Two rotors of a racing quadcopter turn anticlockwise seen from above, and each needs a propeller: 2,000 a year, plus spares, since crashes use them up.

- Seat: a flat face 11 mm across, with a 4.97 mm shaft standing 5.5 mm above it.
- A washer 11 mm across clamps the hub from above with about 830 N; friction carries the torque. Hub height 6.5 to 8 mm.
- The next rotors, of equal size, are 156 mm away; the nearest fixed part at the blades' height is 77.5 mm from the axis.
- Thrust 11 N in bursts at up to 0.12 N m; up to 25,000 rpm in fast flight, where the blades should still pull at 28 m/s.
- −10 to 35 °C, outdoors.

With 77.5 mm to the nearest fixed part, a 140 mm disc leaves 7.5 mm there and 16 mm between tips. Three blades have a pitch of 117 mm: at 25,000 rpm they advance 49 m/s, well above the flight speed.

At this number a mould pays. PA6 with 30% glass is stiff and fills the thin edges. I keep the trailing edge 0.5 mm thick so that it forms. The blades thin from 3.4 mm inside the hub to 0.9 mm at the tip, and the widest chord is about 20 mm.

The root takes pull and bending together, an estimated 43 MPa at 25,000 rpm and 11 N, still to be tested, so it has a 1.2 mm fillet. The blade's mass lies on average about 1.1 mm above the root's centre. At 25,000 rpm a blade pulls with about 320 N, so its own pull bends the root down with 320 N × 1.1 mm = 0.35 N m. Its share of the thrust, 3.7 N at about 43 mm from the hub, bends it up with only 0.16 N m. The test must therefore include full speed with little thrust, where the two offset each other least. With no thrust the root, with a section of about 26 mm² and a modulus of about 10 mm³, bears 320 N / 26 mm² + 0.35 N m / 10 mm³ = 47 MPa. The notch effect of the fillet, about 1.3, makes that about 61 MPa, of the damp material's 110.

The hub is 13.5 mm across and 8 mm high, with 1° of draft. Above and between the blades the upper half of the mould forms its side, which narrows upwards. Under each blade the lower half forms it, and the same slope would leave an undercut of up to about 0.06 mm there, so that part of the side narrows towards the foot by 1° instead. Beside the blade's edges the two slopes meet in a step of at most 0.2 mm, where the mould parts. Three pockets, 6 mm deep, even out its walls. They lie between the blades, so the middle of each blade stands on a solid rib 4.6 mm wide. The root is about 8.5 mm wide, and its edges overlap the ends of the pockets, where the wall outside them is 1.3 to 1.6 mm.

The model, in FreeCAD:

```python
"""Propeller CCW."""

import math
import FreeCAD as App
import Part
from FreeCAD import Vector

PROP_BORE = 5
BLADES, HUB_D, HUB_H, HUB_DRAFT, HUB_BLEND, ROOT_BLEND = 3, 13.5, 8, 1, 0.5, 1.2
HUB_POCKET_R, HUB_POCKET_W, HUB_POCKET_ARC, HUB_POCKET_DEPTH = 4.55, 1.5, 36, 6  # between the blades, so that each stands on a solid rib
HUB_FOOT = [(-5.1, 0), (5.7, 0), (5.4, 5.9), (-4.9, 2.1)]  # (y, z) of the hub's side under a blade, past the root's fillets; its top runs inside the blade
CAMBER, TRAILING_EDGE, SHANK_R = 0.04, 0.5, 11
TRAILING_LAND = 0.6  # along the hub's axis; the blade stays 0.5 thick up to the round of its trailing edge
THICKNESS_LAW = (2.969, -1.26, -3.516, 2.843, -1.036)  # NACA four-digit aerofoil
BLADE = [(3.5, 3.6, 5.4, -3.4, 2.8, 3.4), (7, 5.6, 6.0, -4.5, 1.9, 3.1), (11, 7.4, 6.8, -6.2, 1.0, 2.6), (17, 9.0, 7.7, -8.4, 0.4, 2.0),
         (25, 9.9, 8.3, -9.0, 0.3, 1.7), (35, 10.0, 8.7, -8.5, 0.4, 1.5), (45, 9.4, 8.1, -7.2, 1.2, 1.3), (54, 8.2, 7.3, -5.3, 2.6, 1.1),
         (61, 6.6, 6.7, -3.5, 3.6, 1.0), (65, 5.3, 6.3, -2.6, 4.0, 0.9), (67.5, 4.0, 6.0, -2.6, 4.2, 0.9), (69.2, 1.8, 5.5, -3.1, 4.2, 0.9), (69.8, -1.0, 4.8, -3.5, 4.1, 0.9)]
BLADE_SECTIONS, AEROFOIL_POINTS = 30, 13
ORIGIN, Z_AXIS = Vector(0, 0, 0), Vector(0, 0, 1)


def spline(points, parameters):
    """A smooth curve that passes each point at its parameter."""
    curve = Part.BSplineCurve()
    curve.interpolate(Points=points, Parameters=parameters)
    return curve


def around(shape, start=0):
    """Copies of a shape, one per blade, evenly spaced about the hub's axis."""
    return [shape.rotated(ORIGIN, Z_AXIS, start + 360 / BLADES * k) for k in range(BLADES)]


def blade_stations():
    """Aerofoils at even steps along the leading edge, on smooth curves through the blade's table."""
    along = [0.0]
    for a, b in zip(BLADE, BLADE[1:]):
        along.append(along[-1] + math.dist(a[:3], b[:3]))
    lead = spline([Vector(*row[:3]) for row in BLADE], along)
    trail = spline([Vector(*row[3:]) for row in BLADE], along)
    steps = [along[-1] * k / (BLADE_SECTIONS - 1) for k in range(BLADE_SECTIONS)]
    return [(*lead.value(s), *trail.value(s)) for s in steps]


def blade_side(station, side):
    """The upper (1) or lower (-1) line of an aerofoil, from the leading to the trailing edge."""
    radius, lead_y, lead_z, trail_y, trail_z, thickness = station
    chord, points = math.hypot(lead_y - trail_y, lead_z - trail_z), []
    edge = TRAILING_EDGE + (thickness - TRAILING_EDGE) * math.exp(-(radius / SHANK_R) ** 2)  # the shank is rounded behind, and runs out into the aerofoil
    for step in range(AEROFOIL_POINTS):
        run = (1 - math.cos(math.pi * step / (AEROFOIL_POINTS - 1))) / 2
        aerofoil = sum(factor * run ** power for factor, power in zip(THICKNESS_LAW, (0.5, 1, 2, 3, 4)))
        depth = (thickness - edge) * aerofoil + edge * (4 * run * (1 - run)) ** 0.2
        if 0.6 < run < 1:  # the aerofoil runs out into the land
            depth = (depth ** 6 + TRAILING_LAND ** 6) ** (1 / 6)
        lift = 4 * CAMBER * chord * run * (1 - run) + side * depth / 2
        points.append(Vector(radius, lead_y + (trail_y - lead_y) * run, lead_z + (trail_z - lead_z) * run + lift))
    return spline(points, [float(k) for k in range(AEROFOIL_POINTS)]).toShape()


def hub_outside(draft=HUB_DRAFT):
    hub = Part.makeCone(HUB_D / 2, HUB_D / 2 - HUB_H * math.tan(math.radians(draft)), HUB_H)
    return hub.makeFillet(0.4, [e for e in hub.Edges if e.CenterOfMass.z > HUB_H - 0.01])


def hub_foot():
    """The hub's side under a blade, which narrows towards the foot, since the lower half of the mould forms it."""
    outside = hub_outside(-HUB_DRAFT).rotated(ORIGIN, Z_AXIS, 180)  # turned, so that the cone's seam lies away from the blade
    points = [Vector(HUB_D / 4, y, z) for y, z in HUB_FOOT]
    profile = Part.Face(Part.makePolygon(points + points[:1]))
    return outside.common(profile.extrude(Vector(HUB_D, 0, 0)))


def pocket_outline(height, width):
    """A slot along an arc about the hub's axis."""
    half = HUB_POCKET_ARC / 2
    x, y = HUB_POCKET_R * math.cos(math.radians(half)), HUB_POCKET_R * math.sin(math.radians(half))
    centre = Vector(0, 0, height)
    return Part.Wire([
        Part.makeCircle(HUB_POCKET_R + width / 2, centre, Z_AXIS, -half, half),
        Part.makeCircle(width / 2, Vector(x, y, height), Z_AXIS, half, half + 180),
        Part.makeCircle(HUB_POCKET_R - width / 2, centre, Z_AXIS, -half, half),
        Part.makeCircle(width / 2, Vector(x, -y, height), Z_AXIS, 180 - half, 360 - half),
    ])


def hub_pockets():
    """Three pockets, midway between the blades, that keep the hub's walls even."""
    floor, lean = HUB_H - HUB_POCKET_DEPTH, HUB_POCKET_DEPTH * math.tan(math.radians(HUB_DRAFT))
    pocket = Part.makeLoft([pocket_outline(floor, HUB_POCKET_W - 2 * lean), pocket_outline(HUB_H, HUB_POCKET_W)], True, True)
    pocket = pocket.makeFillet(HUB_BLEND, [e for e in pocket.Edges if e.CenterOfMass.z < floor + 0.01])
    return around(pocket, 180 / BLADES)


def root_edges(propeller):
    """Where the blades meet the hub."""
    edges = []
    for e in propeller.Edges:
        if isinstance(e.Curve, Part.BSplineCurve):
            middle = e.valueAt((e.FirstParameter + e.LastParameter) / 2)
            if abs(math.hypot(middle.x, middle.y) - HUB_D / 2) < 0.3:
                edges.append(e)
    return edges


def make_propeller_ccw():
    sections = [Part.Wire([blade_side(station, 1), blade_side(station, -1)]) for station in blade_stations()]
    blade = Part.makeLoft(sections, True, False, False, 8)
    propeller = hub_outside().fuse(around(blade))
    propeller = propeller.makeFillet(ROOT_BLEND, root_edges(propeller))
    propeller = propeller.fuse(around(hub_foot())).removeSplitter()
    propeller = propeller.cut(hub_pockets())
    return propeller.cut(Part.makeCylinder(PROP_BORE / 2, HUB_H + 2, Vector(0, 0, -1)))


result = make_propeller_ccw()
Part.show(result)
```
